This part joins a servo motor to the ball screw of a gantry robot's main axis and closes the motor end of its channel. Distances run back from the face toward the carriage; heights from the channel's underside.

- Screw axis at height 47. Two 15 x 35 x 11 angular contact bearings start 4 mm back; a cap 58 mm across clamps them.
- The screw's tip lies 64 mm back, the motor shaft's 2 mm further. Coupling: 34 mm across, 37.8 long, two clamp screws to reach.
- Motor: 60 mm flange, pilot 50, four M5 on a 70 circle, shaft 30 long.
- The channel ends 20 mm back, 104.8 mm wide inside, with M5 threads at ±49, height 6.
- An M5 screw comes through each side wall of the channel, 8 mm back at height 47, where the 6063-T6 is 2.6 mm thick. Two more come down through its cover, 13 mm back at ±21; the cover rests at height 82.
- Height must adjust by 0.25 mm each way.
- Two buffers at ±30, height 61, push with 2.6 kN each.
- A motor cover, 86 x 90 outside with 2 mm walls, slides on.
- Three sensor plugs, 5 x 4 mm in section, pass through; their 28 x 32 board hangs beneath.
- 120 a year.

Bearings and motor must share one axis, so one piece holds both. At 120 a year a casting pattern doesn't pay, and every seat needs boring anyway. I mill it from a 6061-T6 block in three set-ups and paint it.

The front 20 mm plugs into the channel. Behind it the body blends to a 10 mm spigot for the motor cover, then to a 60 mm square snout that ends 96 mm back, at 64 + 2 + 30.

The 35 mm bearing bore ends on a 3 mm lip with a 29 mm hole. Behind it a 36 mm chamber clears the coupling by 1 mm all round, and a 50 mm pilot seat, 3.5 deep, takes the motor. A 48 x 32 mm window on top reaches both clamp screws.

The underside is relieved by 0.5 mm, so the housing still clears the frame at its lowest setting. The buffers push 55 mm above the two axial M5 screws, so those alone can't hold the housing: it would tip back. The side screws, 41 mm above the axial ones, stop it. Leaving out the cover's help, they take 5,200 x 55/41 = 6,980 N, which is 3,490/14.2 = 246 MPa of shear in each; an 8.8 screw stands about 480. On the 2.6 mm walls they bear with 3,490/(5 x 2.6) = 268 MPa, close to where 6063-T6 yields under a screw (about 275), so the holes need a look after a full-speed crash.

The model, in CadQuery:

```python
"""X housing. Holds the back-to-back bearing pair and the motor in line, with the coupling in a chamber between them."""

import math
import cadquery as cq

PITCH = {3: 0.5, 4: 0.7, 5: 0.8}  # ISO coarse
CLEAR = {3: 3.4, 4: 4.5, 5: 5.5}  # ISO 273 medium
COUNTERBORE = {3: 6, 4: 7.5, 5: 9}  # for ISO 4762 heads
LEAD_IN = 0.5
PLAY = 0.02  # a side, on tongues and pilots
FLOAT = 0.25  # each way, to line up a ball nut and its screw's bearings before their screws are tightened
SKIN = 2  # wall of the long covers and the motor covers
COVER_END = 7  # from a long cover's end to its screws
SPIGOT, SPIGOT_PLAY, SPIGOT_CORNER = 10, 0.25, 13  # what a motor cover slides over
RETAINER = 4  # thickness of the bearing cap
RECESS = RETAINER + 0.4  # the outer rings stand proud of its floor, so that the cap bears on them alone
PLUG_SEAT = 0.4  # milled into the walls at each end of a body
LIP = 3  # shoulder behind the bearing pair
LANTERN_FOOT = 17  # underside of the coupling housing
PILOT_DEPTH = 3.5  # seat of the motor's pilot
WIRE_HOLE = 6.5  # passes a sensor's plug
BOARD_HOLE = 10


class Wide:
    """The 110 mm section of X, Y and the support."""
    half, wall, wall_top = 55, 3, 72
    crown, flat, cover_screw = 84, 26, 21
    side_screw = 12
    housing, shell, shoulder = 40, (86, 90), (72, 43)
    bed = 8
    axis, m, port = 47, 5, (49, 6)  # height of the screw; the end screws
    plug, plug_foot, plug_side = 20, 30, (42, 53)  # the blocks in the body's ends
    buffer_at = ((-30, 30), 61)
    wire_holes = ((0, 12.5), (8, 12.5), (-8, 12.5))
    lantern, pilot, motor_circle, motor_m = 30, 50, 70, 5  # 60 mm servo flange
    shaft, chamber, window = (14, 30), 36, 16
    board = (-77, 0)
    shell_screw = 71  # height of the motor cover's screws


class Ends20:
    """Ends and bearings of a 20 mm ball screw"""
    journal, drive = (15, 40), (12, 20)
    fixed, lip_bore = (15, 35, 11), 29
    retainer, retainer_circle = 58, 45


class XAxis(Wide, Ends20):
    """Places along a module that follow from its sizes."""
    lift = FLOAT  # housing and end block stand clear of the floor
    shaft_gap = 2  # from the motor's shaft to the screw's tip, which enters the coupling by its grip
    window_land = 1  # between the coupling's window and the housing's shoulder
    start = -Wide.plug
    inner = Wide.half - Wide.wall
    plug_half = inner + PLUG_SEAT - PLAY
    pair_end = -RETAINER - 2 * Ends20.fixed[2]
    tip = -RETAINER - Ends20.journal[1] - Ends20.drive[1]
    flange = tip - shaft_gap - Wide.shaft[1]  # the motor's face
    window_floor = Wide.axis + 6
    relief = 2 * lift  # under the housing: it clears the module's mounting face at its lowest setting


def both(half, middle=0):
    return (middle - half, middle + half)


def mirrored(right):
    """A whole outline from its right half, given from the bottom up."""
    return [*right, *((-y, z) for y, z in reversed(right))]


def on_circle(circle, angle):
    """Four screws about a module's ball screw."""
    r, turn = circle / 2, math.radians(angle)
    return [(y, z) for y in both(r * math.cos(turn)) for z in both(r * math.sin(turn))]


def drilled(body, plane, origin, points, d, depth):
    """Holes that enter against the normal of a plane."""
    return body.copyWorkplane(cq.Workplane(plane, origin=origin)).pushPoints(points).hole(d, depth)


def tapped(body, plane, origin, points, m, depth):
    """Blind threads, drilled three pitches deeper."""
    body = drilled(body, plane, origin, points, m, depth)
    return drilled(body, plane, origin, points, round(m - PITCH[m], 1), depth + 3 * PITCH[m])


def outline(points, x=0):
    """A section across a module, at x."""
    return cq.Workplane("YZ", origin=(x, 0, 0)).polyline(points).close()


def plug_section(a, x):
    """What fills a body's end: it fits between the walls and carries the cover."""
    return outline(mirrored([(a.plug_foot, a.bed + a.lift), *((a.plug_half, z) for z in a.plug_side), (a.flat - 1, a.crown - SKIN)]), x)


def end_points(a, underside=0):
    return mirrored([(a.half, underside), (a.half, a.wall_top), (a.flat, a.crown)])


def shoulder_points(a):
    return mirrored([(a.half, a.relief), (a.half, a.shoulder[0]), (a.shoulder[1], a.axis + a.shell[1] / 2)])


def spigot_size(a):
    return [v - 2 * (SKIN + SPIGOT_PLAY) for v in a.shell]


def spigot_section(a):
    y, z = (v / 2 for v in spigot_size(a))
    c = SPIGOT_CORNER
    return outline(mirrored([(y - c, a.axis - z), (y, a.axis - z + c), (y, a.axis + z - c), (y - c, a.axis + z)]), -a.housing)


def lantern_section(a):
    return outline(mirrored([(a.lantern, LANTERN_FOOT), (a.lantern, a.axis + a.lantern)]), a.flange)


def window(a):
    """The opening over both clamp screws of the coupling."""
    near, far = a.flange + 7, -a.housing - a.window_land
    return (
        cq.Workplane("XY", origin=((near + far) / 2, 0, a.window_floor))
        .rect(far - near, 2 * a.window)
        .extrude(a.shell[1] / 2)
        .edges("|Z")
        .fillet(7)
    )


def bore(a):
    """H7 bores with a lead-in, and the coupling's chamber between them."""
    cap, ring, pilot = a.retainer / 2, a.fixed[1] / 2, a.pilot / 2
    lip_end = a.pair_end - LIP
    return (
        cq.Workplane("XY", origin=(0, 0, a.axis))
        .polyline([
            (0, 0),
            (0, cap + LEAD_IN),
            (-LEAD_IN, cap),
            (-RECESS, cap),
            (-RECESS, ring + LEAD_IN),
            (-RECESS - LEAD_IN, ring),
            (a.pair_end, ring),
            (a.pair_end, a.lip_bore / 2),
            (lip_end, a.lip_bore / 2),
            (lip_end, a.chamber / 2),
            (a.flange + PILOT_DEPTH, a.chamber / 2),
            (a.flange + PILOT_DEPTH, pilot),
            (a.flange + LEAD_IN, pilot),
            (a.flange, pilot + LEAD_IN),
            (a.flange, 0),
        ])
        .close()
        .revolve(360, (0, 0, 0), (1, 0, 0))
    )


def plug_threads(body, a, outer, inward):
    """Threads for the cover and the side walls in a block whose outer face lies at x = outer."""
    cover = (outer + inward * COVER_END, 0, a.crown - SKIN)
    body = tapped(body, "XY", cover, [(0, y) for y in both(a.cover_screw)], a.m, 2 * a.m + 1.5)
    for plane, side in (("XZ", -1), ("ZX", 1)):
        wall = (outer + inward * a.side_screw, side * a.plug_half, a.axis)
        body = tapped(body, plane, wall, [(0, 0)], a.m, 2 * a.m + 0.5)
    return body


a = XAxis()

spigot = spigot_section(a).extrude(-SPIGOT).faces("<X").edges().chamfer(LEAD_IN)
shoulder = (
    outline(shoulder_points(a), -a.housing)
    .workplane(offset=a.housing + a.start)
    .polyline(end_points(a, a.relief))
    .close()
    .loft(ruled=True)
)
plug = plug_section(a, a.start).extrude(a.plug).faces(">X").edges().chamfer(LEAD_IN)
lantern = lantern_section(a).extrude(-a.flange - a.housing - SPIGOT).edges("|X").fillet(2)

housing = shoulder.union(spigot).union(plug).union(lantern).cut(bore(a)).cut(window(a))

housing = tapped(housing, "YZ", (-RECESS, 0, a.axis), on_circle(a.retainer_circle, 30), 4, 9.5)
housing = tapped(housing, "ZY", (a.flange, 0, a.axis), on_circle(a.motor_circle, 45), a.motor_m, 2 * a.motor_m + 1.5)
housing = tapped(housing, "YZ", (0, 0, a.buffer_at[1]), [(y, 0) for y in a.buffer_at[0]], a.m, 8)
housing = (
    housing.copyWorkplane(cq.Workplane("ZY", origin=(-a.housing, 0, a.port[1])))
    .pushPoints([(0, y) for y in both(a.port[0])])
    .cboreHole(CLEAR[a.m], COUNTERBORE[a.m], a.m + 0.5, a.housing - a.plug)
)
housing = drilled(housing, "YZ", (0, 0, 0), a.wire_holes, WIRE_HOLE, a.housing + SPIGOT)
housing = plug_threads(housing, a, a.start, 1)
for plane, side in (("XZ", -1), ("ZX", 1)):
    place = (-a.housing - SPIGOT / 2, side * spigot_size(a)[0] / 2, a.shell_screw)
    housing = tapped(housing, plane, place, [(0, 0)], 3, 7)
# The sensor board hangs face down under the coupling housing.
housing = tapped(housing, "YX", (*a.board, LANTERN_FOOT), [(y, 0) for y in both(BOARD_HOLE)], 3, 6.5)

result = housing
```
